Closes the round base of a desk pendulum from below and carries its cells, coil and circuit board. 100,000 a year. Datum: centre of the lower rim, mm.

- Base: Ø91.2 inside at z = 1.5; deck's underside at 24.2.
- Screw bosses end at z = 17.5, at (±13, ±37.5); screws 2.2 x 6.5.
- Uprights hang to z = 14.5 beyond x = ±30, their sockets to 16.5 beyond ±28.
- Four AA cells along y, up to 14.5 x 50.5.
- Five toothed contacts, 0.4 thick, 9 high, centred at z = 8.9, backs at y = ±28.5. +y: 9 wide at x = ±22.2, with tails upward, and 23.8 wide at 0. -y: 23.8 wide at ±14.8. Teeth add 0.4 a side.
- Coil Ø30 x 6, centred. Board holes at (±14.8, 22.5).
- Door 61 x 65.6 x 1.5: tabs at x = ±5.5 hook over y = 33; a 14 wide latch catches at y = -36.

One ABS moulding does the work of lid, cell tray and chassis, so every contact and the coil are located from the same piece. The tray's roof ends at z = 17.8. With the 6 mm coil on it, 0.4 is left under the deck. The tray's upper edges are rounded to 8.5 mm along the cells, which makes room for the uprights' tenons.

The cells sit at a pitch of 14.8 with thin dividers between them. The contacts push in from the door side. Their slots widen toward the mouth for draft, and at the inner end the teeth bite about 0.2 mm a side.

Screw wells rise to z = 17.5, so short screws reach the bosses. The board's posts stand at x = ±14.8, between cells, where their lower ends can shroud the screws' tips. A ring 0.8 high locates the coil. Openings above the door's tabs and at its latch let the catches be moulded without slides.

The model, in CadQuery:

```python
"""Bottom plate."""

from math import radians, tan
import cadquery as cq

SLIP = 0.1
GLUE = 0.15
PLAY = 0.2
DRAFT = 1
PILOT_D = 1.75
CLEAR_D = 2.5
BOSS_D = 4.6
BOSS_X, BOSS_Y, BOSS_Z, RIB = 13, 37.5, 17.5, 1
PLATE_D, PLATE_T, WELL_D = 90.8, 1.5, 5.6
CELL_PITCH = 14.8
BAY_W, BAY_L, BAY_R, TRAY_L, DIVIDER_L, DIVIDER_H = 59.6, 53.8, 7, 60, 36, 4.6
DOOR_W, DOOR_L, DOOR_R = 61.4, 66, 5  # the door's recess
GATE_ROOM, GATE_POCKET_W = 0.5, 6  # added to the play, for the vestiges of the plate's and the door's gates
TAB_X = 5.5
TAB_W = 5
TAB_L = 2.4
LATCH_W = 14
LATCH_T = 1.2
LATCH_SPAN = 4.2
NAIL_D = 6
LATCH_ROOT = LATCH_T + PLAY - DOOR_L / 2
LATCH_TIP = LATCH_ROOT - LATCH_SPAN
CELL_Z, ROOF_Z = PLATE_T + CELL_PITCH / 2, 2 * PLATE_T + CELL_PITCH
CELL_X = [(i - 1.5) * CELL_PITCH for i in range(4)]
STRIP_T, CONTACT_W, CONTACT_H, CONTACT_Y, CONTACT_LAP, OPENING_L = 0.4, 9, 9, 28.5, 1.2, 2
TOOTH = 0.4
BITE = 0.2
TAIL_W = 3
BOBBIN_D = 30
SEAT_H = 0.8
BOARD_Y = 22.5
POST_H, POST_UNDER, POST_EDGE = 1.8, 2.9, 0.8  # the board's posts, over and under the tray's roof
LEAN = tan(radians(DRAFT))
BOSSES = [(i * BOSS_X, j * BOSS_Y) for i in (-1, 1) for j in (-1, 1)]
POSTS = [(i * CELL_PITCH, BOARD_Y) for i in (-1, 1)]
BACK = [(x, 1) for x in (CELL_X[0], 0, CELL_X[3])]
FRONT = [(x, -1) for x in (-CELL_PITCH, CELL_PITCH)]


def tray_block(width, length, height, radius):
    """A drafted block on the plate, with its upper edges rounded along the cells."""
    return (
        cq.Workplane("XY", origin=(0, 0, PLATE_T))
        .rect(width, length)
        .extrude(height, taper=DRAFT)
        .faces(">Z")
        .edges("|Y")
        .fillet(radius)
    )


well_h, gap_y, post_l = BOSS_Z - PLATE_T, TRAY_L / 2 + PLAY, POST_UNDER + PLATE_T + POST_H

plate = cq.Workplane("XY").circle(PLATE_D / 2).extrude(PLATE_T)
# a flat keeps the gate's vestige off the shell
plate = plate.cut(cq.Workplane("XY").center(PLATE_D / 2, 0).rect(2 * GATE_ROOM, PLATE_D).extrude(PLATE_T))
plate = plate.union(
    cq.Workplane("XY", origin=(0, 0, PLATE_T))
    .rect(DOOR_W + 2 * PLATE_T, DOOR_L + 2 * PLATE_T)
    .extrude(PLATE_T)
    .edges("|Z")
    .fillet(DOOR_R + PLATE_T)
)
plate = plate.union(tray_block(BAY_W + 2 * PLATE_T, TRAY_L, ROOF_Z - PLATE_T, BAY_R + PLATE_T))
plate = plate.cut(tray_block(BAY_W, BAY_L, CELL_PITCH, BAY_R))
recess = cq.Workplane("XY").rect(DOOR_W, DOOR_L).extrude(PLATE_T).edges("|Z").fillet(DOOR_R)
# a pocket takes the vestige of the door's gate
pocket = cq.Workplane("XY").center(DOOR_W / 2, 0).rect(2 * GATE_ROOM, GATE_POCKET_W).extrude(PLATE_T)
plate = plate.cut(recess.union(pocket))

# Dividers between the cells
spread = 2 * LEAN * DIVIDER_H
plate = plate.union(
    cq.Workplane(cq.Plane(origin=(0, 0, ROOF_Z - PLATE_T), xDir=(1, 0, 0), normal=(0, 0, -1)))
    .rarray(CELL_PITCH, 1, 3, 1)
    .rect(RIB + spread, DIVIDER_L + spread)
    .extrude(DIVIDER_H, taper=DRAFT)
)

# Wedge-shaped slots for the contacts, each open toward the cells between two lips
top = CELL_Z + CONTACT_H / 2
spread = 2 * tan(radians(DRAFT / 2)) * (top - PLATE_T)
for (x, side), cells in zip(BACK + FRONT, (1, 2, 1, 2, 2)):
    width = CONTACT_W + (cells - 1) * CELL_PITCH
    slot_y = CONTACT_Y - (STRIP_T + SLIP) / 2
    plate = plate.cut(
        cq.Workplane("XY", origin=(x, side * slot_y, PLATE_T))
        .rect(width + 2 * (TOOTH - BITE) + spread, STRIP_T + SLIP + spread)
        .extrude(top - PLATE_T, taper=DRAFT / 2)
    )
    plate = plate.cut(
        cq.Workplane("XY", origin=(x, side * (slot_y - OPENING_L / 2), PLATE_T))
        .rect(width - 2 * CONTACT_LAP + spread, OPENING_L + spread)
        .extrude(top - PLATE_T, taper=DRAFT / 2)
    )
plate = plate.cut(
    cq.Workplane("XY", origin=(0, 0, top))
    .pushPoints([(x, CONTACT_Y - OPENING_L / 2) for x in CELL_X[::3]])
    .rect(TAIL_W + 2 * PLAY, OPENING_L)
    .extrude(ROOF_Z - top)
)

# Windows for the door's tabs and latch, and a notch for a fingernail
plate = plate.cut(
    cq.Workplane("XY", origin=(0, 0, PLATE_T))
    .pushPoints([(x, gap_y + TAB_L) for x in (-TAB_X, TAB_X)])
    .rect(TAB_W + 2 * PLAY, 2 * TAB_L)
    .extrude(PLATE_T)
)
latch_l = PLAY - LATCH_TIP - gap_y
window = cq.Workplane("XY").center(0, -gap_y - latch_l / 2).rect(LATCH_W + 2 * PLAY, latch_l).extrude(2 * PLATE_T)
notch = cq.Workplane("XY").center(0, LATCH_TIP).circle(NAIL_D / 2).extrude(2 * PLATE_T)
plate = plate.cut(window.union(notch))

# Screw wells
for x, y in BOSSES:
    foot = cq.Vector(x, y, 0)
    plate = plate.union(
        cq.Workplane(obj=cq.Solid.makeCone(WELL_D / 2 + PLATE_T, WELL_D / 2 + PLATE_T - LEAN * BOSS_Z, BOSS_Z, foot))
    )
    plate = plate.cut(cq.Workplane(obj=cq.Solid.makeCone(WELL_D / 2, WELL_D / 2 - LEAN * well_h, well_h, foot)))
plate = plate.cut(cq.Workplane("XY").pushPoints(BOSSES).circle(CLEAR_D / 2).extrude(BOSS_Z))

# Posts for the board, whose chamfered ends shroud the screws' tips between the cells, and the coil's seat
post_z = ROOF_Z - PLATE_T - POST_UNDER
for x, y in POSTS:
    post = (
        cq.Workplane("XY", origin=(x, y, post_z))
        .circle(BOSS_D / 2)
        .extrude(post_l)
        .faces("<Z")
        .edges()
        .chamfer(POST_EDGE)
    )
    pilot = cq.Workplane("XY", origin=(x, y, post_z)).circle(PILOT_D / 2).extrude(post_l)
    plate = plate.union(post).cut(pilot)
plate = plate.union(
    cq.Workplane("XY", origin=(0, 0, ROOF_Z))
    .circle(BOBBIN_D / 2 + GLUE + RIB)
    .circle(BOBBIN_D / 2 + GLUE)
    .extrude(SEAT_H)
)

result = plate
```
